- Covers the back of a robot hand's palm. Datum: centre of the mounting face; x toward the thumb, y to the back, z to the fingertips.
- Inside: a metal frame with its back at y = 10, a rib up to y = 16, and a circuit board with its face at y = 12.7, from z = 62 to 98.
- Frame threads: M2.5 at x/z −23.2/105 and 15/105.
- Wrist neck: 50 mm across, M2 threads at z = 27.2, at 45 and 135 degrees.
- The palm-side cover meets this one at y = −2, but above the thumb this one wraps round the index side in a flap, down to y = −18. A 2.2 mm tapping screw from the palm side joins the two at x/z −33.6/56.
- Hinge blocks: 22.6 mm wide, backs at y = 7. The index finger's leans 9 degrees toward x and has an M2 thread in its thumb-side face, at (42.1, −2, 141.7).
- The thumb sweeps a ball of 21.5 mm radius about (24.5, −15, 65), drawn out 19 mm upward into an egg that leans 31 degrees toward x.
- Behind each finger's hinge a flat circuit 3 mm wide stands up in a loop as the finger opens. Hinges: x/z 30.2/138.5, 6.8/145.5, −16.6/144, −39.7/141. The last one's circuit comes from the board over the frame's back, by x/z −19/102 and −22/111.
- It must come off for repairs. Knocks only, no working load.
- 150 a year, without tooling.

A shell this size would need a costly mould, so it is printed in ASA, upright on its wrist edge, and painted. The wall is 1.8 mm, enough for knocks since the frame carries the hand. Just above the notch at the back of the wrist it thins to about 1 mm, in a band 2 mm high with the neck close inside it.

At the board the outside lies about 20 mm behind the datum. That leaves about 1 mm over the frame's rib and several for components. Toward the wrist the form becomes narrower and deeper, to meet the round neck.

Two bosses reach down to the frame. Their screws clamp only the bottom 2.4 mm, so tightening them doesn't pull the outer wall in. Two more screws hold the wrist edge on pads that land on the neck. A fifth holds the flap to the index finger's hinge block, and a sixth comes through the palm-side cover into a lug.

The boss at x = −23.2 is 8 mm across, and on the route in the brief the little finger's circuit runs 3 mm from its centre, so the boss lands on it. A slimmer boss doesn't help: the circuit's edge lies 1.5 mm from the screw's axis, under the screw's head. So the circuit's designer is asked to lead it by x/z −16/102 and −18/111 instead, 3 and 4 mm nearer the thumb, which makes it about 4 mm longer. Its middle then passes 6.4 mm from the boss's centre; less 4 mm for the boss and 1.5 mm for half the circuit, that leaves a gap of 0.9 mm. The cover is drawn for that route, and can't be fitted over the one in the brief.

Behind each finger the upper edge has a notch 5 mm wide, so the circuit's loop can rise without rubbing. The thumb's room is cut away with 1.3 mm to spare. A seam of 0.2 mm separates the two covers, so this one lifts off while the other stays. All six screws must be out first, and it moves 1 mm toward x for every 10 mm back, so that the flap passes the frame.

The model, in FreeCAD:

```python
"""Back shell."""

import math
import FreeCAD as App
import Part
from FreeCAD import Vector

CLEARANCE = {1.6: 1.8, 2: 2.3, 2.5: 2.8, 3: 3.4}
SUNK_HEAD = {2: 4.5, 2.5: 5.6, 3: 6.7}  # ISO 10642
CAP_HEAD = {1.6: 3, 2: 3.8, 2.5: 4.5, 3: 5.5}  # ISO 4762
LOOP_NOTCH = (5, -3)
BLOCK_OUTER = 11.3
BLOCK_FOOT = 10.2
BLOCK_TAPER_Z = -3
BLOCK_BOTTOM = -19.5
SPINE_BACK = 12
SIDE_SCREW, FLAP_SEAT = (3, 5), 2
KNUCKLE_Y = -5
FINGERS = {"index": (30.2, 138.5, 9),  # x, z, fan
           "middle": (6.8, 145.5, 2),
           "ring": (-16.6, 144, -4),
           "little": (-39.7, 141, -11)}
THUMB_ROOT = (24.5, -15, 65)
PALM = ((22, -27.5, 27.5, -27.5, 27.5, 2, 2), (29, -27.5, 27.5, -27.5, 27.5, 2, 2), (37, -27.6, 27.9, -27.6, 26.6, 2.05, 2.3), (45, -28.8, 30, -27.4, 25, 2.2, 2.9), (53, -33.4, 33.4, -26.8, 23.2, 2.45, 3.2),
        (62, -38, 36.4, -26, 22, 2.7, 3.3), (80, -41.5, 38, -24.6, 20.6, 3.2, 3.4), (98, -45, 39.4, -23.2, 19, 3.8, 3.8), (113, -46, 41.6, -21.8, 16.2, 4.7, 4.7), (125, -47.4, 43.2, -21, 14.2, 5.5, 5.5),
        (137, -49.8, 44, -20.6, 13.6, 5.8, 5.8), (149, -51.4, 44.6, -20.6, 13.4, 5.8, 5.8))
WALL, SEAM_Y, SEAM = 1.8, -2, 0.2
OPENING = 21.5
OPENING_TOP = 21.2
OPENING_RISE = 19
OPENING_LEAN = 31
CREST = ((-56, 133), (-40, 140), (-17, 145), (6, 147), (30, 146.5), (48, 146))
FLAP = ((38.2, 150), (38.2, 124), (32.5, 98), (32.5, 70))  # the seam of the back shell's flap over the index side
FLAP_EDGE = ((-7, 150), (-8, 141), (-16.5, 127), (-17.5, 121), (-18.3, 114), (-18.4, 100), (-30, 100))
OPENING_EDGE = ((-3, 47), (1.2, 49.6), (3, 52.5), (4.3, 56), (5.8, 64), (7.4, 74), (7.8, 80), (-3, 80))  # y and z of the cut that blunts the back shell at the thumb
NOTCHES = ((-122, -68, 33.5), (-18, 25, 29.5), (68, 122, 33.5), (150, 212, 26.5))  # from, to (degrees), height
NOTCH_R = 2.5
SHELL_FOOT, NECK_SCREWS, SHELL_SCREW = 23.5, ((45, 27.2), (135, 27.2)), 2.5
SIDE_LUG = (-33.6, 56)
SIDE_LUG_Y = (-12, 6)
BACK_SCREWS = ((-23.2, 105), (15, 105))
FRAME_BACK = 10
NECK_D, NECK_STEP_Z, NECK_UPPER_D, NECK_RIM_Z = 51, 25, 50, 35

X, Y, Z = Vector(1, 0, 0), Vector(0, 1, 0), Vector(0, 0, 1)
UPRIGHT_YZ = App.Rotation(Vector(1, 1, 1), 120)  # x to y, y to z
UPRIGHT_XZ = App.Rotation(X, 90)  # y to z


def placed(shape, position, rotation):
    return shape.transformed(App.Placement(position, rotation).toMatrix())


def belt(*rounds):
    """The outline that runs anticlockwise round circles (u, v, radius)."""
    following = rounds[1:] + rounds[:1]
    spans = []
    for (u0, v0, r0), (u1, v1, r1) in zip(rounds, following):
        out = math.atan2(v1 - v0, u1 - u0) - math.acos((r0 - r1) / math.hypot(u1 - u0, v1 - v0))
        way = Vector(math.cos(out), math.sin(out), 0)
        spans.append((Vector(u0, v0, 0) + way * r0, Vector(u1, v1, 0) + way * r1, way))
    edges = []
    for (a, b, way), (c, _, next_way), (u, v, r) in zip(spans, spans[1:] + spans[:1], following):
        middle = Vector(u, v, 0) + (way + next_way).normalize() * r
        edges.append(Part.makeLine(a, b))
        edges.append(Part.Arc(b, middle, c).toShape())
    return Part.Face(Part.Wire(edges))


def polygon(*points):
    return Part.Face(Part.makePolygon([Vector(p[0], p[1], 0) for p in points + points[:1]]))


def window(u0, u1, v0, v1, radius):
    """A rectangle between its edges, with round corners."""
    return belt((u0 + radius, v0 + radius, radius), (u1 - radius, v0 + radius, radius), (u1 - radius, v1 - radius, radius), (u0 + radius, v1 - radius, radius))


def along_x(sketch, start, end):
    """Extrudes a sketch in (y, z)."""
    return placed(sketch, X * start, UPRIGHT_YZ).extrude(X * (end - start))


def along_y(sketch, start, end):
    """Extrudes a sketch in (x, z)."""
    return placed(sketch, Y * start, UPRIGHT_XZ).extrude(Y * (end - start))


def bore(at, way, d, depth, mouth=0.0):
    """A hole from a point, with a countersink of diameter mouth."""
    if not mouth:
        return Part.makeCylinder(d / 2, depth, at, way)
    sink = (mouth - d) / 2
    head = Part.makeCone(mouth / 2 + 0.01, d / 2, sink + 0.01, at - way * 0.01, way)
    return head.fuse(Part.makeCylinder(d / 2, depth - sink, at + way * sink, way))


def section(z, x0, x1, y0, y1, fullness, thenar=None):
    """A smooth outline at height z: fullness 2 is an ellipse, 6 nearly a rectangle; thenar is that of the front right quarter."""
    points = []
    for k in range(32):
        c, s = math.cos(k * math.pi / 16), math.sin(k * math.pi / 16)
        n = thenar if thenar and 8 < k < 16 else fullness
        r = (abs(c) ** n + abs(s) ** n) ** (-1 / n)
        points.append(Vector((x0 + x1 + (x1 - x0) * r * s) / 2, (y0 + y1 + (y1 - y0) * r * c) / 2, z))
    curve = Part.BSplineCurve()
    curve.interpolate(Points=points, PeriodicFlag=True, Parameters=[float(k) for k in range(33)])
    return Part.Wire([curve.toShape()])


def skin(rows, grow=0.0):
    """A solid lofted through rows (z, left, right, front, back, fullness); grow moves its surface outward."""
    sections = []
    for k, row in enumerate(rows):
        a, b = rows[max(k - 1, 0)], rows[min(k + 1, len(rows) - 1)]
        edges = [row[i] + grow * math.hypot(1, (b[i] - a[i]) / (b[0] - a[0])) * (-1) ** i for i in (1, 2, 3, 4)]
        sections.append(section(row[0], *edges, *row[5:]))
    return Part.makeLoft(sections, True, False, False, 8)


def polar(radius, angle, z=0.0):
    return Vector(radius * math.cos(math.radians(angle)), radius * math.sin(math.radians(angle)), z)


def on_frame(finger, sketch):
    """Puts a sketch in (x, z) on a finger's knuckle."""
    x, z, fan = finger
    return placed(sketch, Vector(x, z, 0), App.Rotation(Z, -fan))


def thumb_opening(grow=0.0):
    """The egg-shaped room that the thumb's base sweeps."""
    low, high = OPENING + grow, OPENING_TOP + grow
    slope = math.asin((OPENING - OPENING_TOP) / OPENING_RISE)

    def on_ball(radius, angle, z):
        return Vector(radius * math.cos(angle), 0, z + radius * math.sin(angle))

    bottom, top = Vector(0, 0, -low), Vector(0, 0, OPENING_RISE + high)
    a, b = on_ball(low, slope, 0), on_ball(high, slope, OPENING_RISE)
    outline = Part.Wire([
        Part.Arc(bottom, on_ball(low, (slope - math.pi / 2) / 2, 0), a).toShape(),
        Part.makeLine(a, b),
        Part.Arc(b, on_ball(high, (slope + math.pi / 2) / 2, OPENING_RISE), top).toShape(),
        Part.makeLine(top, bottom),
    ])
    egg = Part.Face(outline).revolve(Vector(0, 0, 0), Z, 360)
    return placed(egg, Vector(*THUMB_ROOT), App.Rotation(Y, OPENING_LEAN) * App.Rotation(Z, 90))


def side_lug():
    """The swelling that takes the screw between the two shells."""
    x, z = SIDE_LUG
    return belt((x, z, 3.75), (x + 4.6, z - 9.5, 0.4), (x + 2.5, z - 2, 1.2), (x - 3.2, z + 9, 0.4))


first, little = FINGERS["index"], FINGERS["little"]
index = App.Placement(Vector(first[0], KNUCKLE_Y, first[1]), App.Rotation(Y, first[2]))

bosses = along_y(side_lug(), 0, 30)
bosses = bosses.multiFuse([Part.makeCylinder(4, 30 - FRAME_BACK, Vector(x, FRAME_BACK, z), Y) for x, z in BACK_SCREWS])
bosses = bosses.common(skin(PALM, -0.6))
bosses = bosses.fuse(along_y(side_lug(), SEAM_Y - 1, SIDE_LUG_Y[1])).removeSplitter()

front = Part.makeBox(140, SEAM_Y + SEAM / 2 + 40, 160, Vector(-70, -40, 0))
front = front.cut(along_y(polygon(*FLAP, (60, FLAP[-1][1]), (60, FLAP[0][1])), -40, 0))
front = front.fuse(along_x(polygon(*FLAP_EDGE, (-30, 150)), 0, 60)).removeSplitter()

shell = skin(PALM)
shell = shell.cut(skin([(PALM[0][0] - 1, *PALM[0][1:]), *PALM[1:-1], (PALM[-1][0] + 1, *PALM[-1][1:])], -WALL))
shell = shell.fuse(bosses)
shell = shell.cut(front)

crest = Part.BSplineCurve()
crest.interpolate([Vector(x, z, 0) for x, z in CREST])
above = Part.makePolygon([Vector(x, z, 0) for x, z in (CREST[-1], (CREST[-1][0], 160), (CREST[0][0], 160), CREST[0])])
shell = shell.cut(along_y(Part.Face(Part.Wire([crest.toShape()] + above.Edges)), -40, 40))

shell = shell.cut(along_y(on_frame(little, window(-30, 0, BLOCK_BOTTOM - 0.3, 30, 2)), -40, KNUCKLE_Y + SPINE_BACK + 0.3))
block = polygon((0, BLOCK_BOTTOM - 0.3), (BLOCK_FOOT + 0.1, BLOCK_BOTTOM - 0.3), (BLOCK_OUTER + 0.1, BLOCK_TAPER_Z), (BLOCK_OUTER + 0.1, 12), (0, 12))
shell = shell.cut(along_y(on_frame(first, block), -40, KNUCKLE_Y + SPINE_BACK))
for finger in FINGERS.values():
    shell = shell.cut(along_y(on_frame(finger, window(-LOOP_NOTCH[0] / 2, LOOP_NOTCH[0] / 2, LOOP_NOTCH[1], 20, 2)), 0, 40))

# wrist edge, thumb opening and neck screws
shell = shell.cut(Part.makeCylinder(40, SHELL_FOOT))
for start, end, height in NOTCHES:
    spread, middle = math.tan(math.radians(end - start) / 2), (start + end) / 2
    outlines = [placed(window(-r * spread, r * spread, 0, height, NOTCH_R), polar(r, middle), App.Rotation(Z, middle) * UPRIGHT_YZ).OuterWire for r in (15, 35)]
    shell = shell.cut(Part.makeLoft(outlines, True, True))
shell = shell.cut(Part.makeCylinder((NECK_D + 0.7) / 2, NECK_RIM_Z + 0.3))
shell = shell.cut(thumb_opening(1.3))
for angle, z in NECK_SCREWS:
    foot = Vector(0, 0, NECK_STEP_Z + 0.3)
    height = z + 3 - foot.z
    pad = Part.makeCylinder((NECK_D + 2) / 2, height, foot, Z, 14).cut(Part.makeCylinder((NECK_UPPER_D + 0.1) / 2, height, foot))
    shell = shell.fuse(pad.rotated(Vector(0, 0, 0), Z, angle - 7))  # a pad that lands on the neck
    shell = shell.cut(bore(polar(PALM[0][2] + 0.1, angle, z), polar(-1, angle), CLEARANCE[2], 4, SUNK_HEAD[2] + 0.2))
    shell = shell.cut(bore(polar(PALM[0][2] + 0.1, angle, z), polar(1, angle), SUNK_HEAD[2] + 0.3, 2))

shell = shell.cut(along_x(polygon(*OPENING_EDGE), THUMB_ROOT[0], 60))
for x, z in BACK_SCREWS:
    shell = shell.cut(bore(Vector(x, FRAME_BACK, z), Y, CLEARANCE[SHELL_SCREW], 20))
    shell = shell.cut(bore(Vector(x, FRAME_BACK + 2.4, z), Y, CAP_HEAD[SHELL_SCREW] + 0.7, 20))
shell = shell.cut(bore(Vector(SIDE_LUG[0], SEAM_Y, SIDE_LUG[1]), Y, 1.8, 6))
seat = index.multVec(Vector(BLOCK_OUTER + FLAP_SEAT, *SIDE_SCREW))
outward = index.Rotation.multVec(X)
shell = shell.cut(bore(seat, outward * -1, CLEARANCE[2], 4, SUNK_HEAD[2]))
shell = shell.cut(bore(seat, outward, SUNK_HEAD[2] + 0.1, 4))

result = shell
Part.show(result)
```
